On top of a lift platform a small pinion drives a large gear, and both run open beside cables and where a fitter's fingers may reach. Guard the two places where the teeth run together. The pinion's axis is the datum: its tips are 54 mm in diameter, and its teeth stand from 1 to 19 mm above the platform. The gear's axis is 110 mm away, with tips of 174 mm. A plate comes down to 25 mm above the platform. The platform is 20 mm aluminium and can be tapped on the side away from the gear. Both directions of rotation occur. The guard bears no load beyond a knock, and 200 are wanted each year.

Because the drive runs both ways, both nips are dangerous. A thick ring round the pinion, cut away where the gear passes, fills them both. A bent sheet cover would have to go over the teeth, and there are only 6 mm above them.

The ring is laser-cut from 6061 plate and 20 mm high, so it stands 1 mm above the pinion and 5 mm below the descending plate. Its bore is 58 mm and the gear's cut-out has a diameter of 178 mm, both 2 mm clear of the tooth tips. The wall is 13 mm, which leaves 2 mm on either side of the 9 mm screw heads. The small gaps, not the wall, let the two horns reach well into the nips. Their tips are rounded to 1 mm.

Two countersunk M4 screws on a 71 mm circle, 45 degrees either side of the line away from the gear, hold it. There the wall is whole, and no head stands up under the plate.

CAD program (OpenSCAD, mm):

```openscad
// Lift guard.

$fn = 240;

BOTH = [-1, 1];
CLEAR = 4.5;       // M4, ISO 273 medium
SUNK_HEAD = 2.24;  // ISO 10642, in diameters
SCREW = 4;

MODULE = 2;
GUARD_GAP = 2;
GUARD_WALL = 13;
GUARD_HEIGHT = 20;
GEAR_TEETH = 85;
BOX_TEETH = 25;
GUARD_SCREWS = 45;  // degrees either side of +x
CORNER = 1;

eps = 0.01;

function guard_bore(teeth) = MODULE * (teeth + 2) + 2 * GUARD_GAP;

bore = guard_bore(BOX_TEETH) / 2;

// Countersunk through hole, with its head at z = 0
module countersunk(d, depth) {
    head = SUNK_HEAD * d / 2;
    sink = head - CLEAR / 2;
    translate([0, 0, -depth - eps])
        cylinder(r = CLEAR / 2, h = depth + 2 * eps);
    translate([0, 0, -sink])
        cylinder(r1 = CLEAR / 2, r2 = head + eps, h = sink + eps);
}

module outline() {
    offset(r = CORNER) offset(delta = -CORNER)
        difference() {
            circle(bore + GUARD_WALL);
            circle(bore);
            translate([-MODULE * (BOX_TEETH + GEAR_TEETH) / 2, 0])
                circle(guard_bore(GEAR_TEETH) / 2);
        }
}

difference() {
    linear_extrude(GUARD_HEIGHT) outline();
    for (s = BOTH)
        rotate([0, 0, s * GUARD_SCREWS])
            translate([bore + GUARD_WALL / 2, 0, GUARD_HEIGHT])
                countersunk(SCREW, GUARD_HEIGHT);
}
```
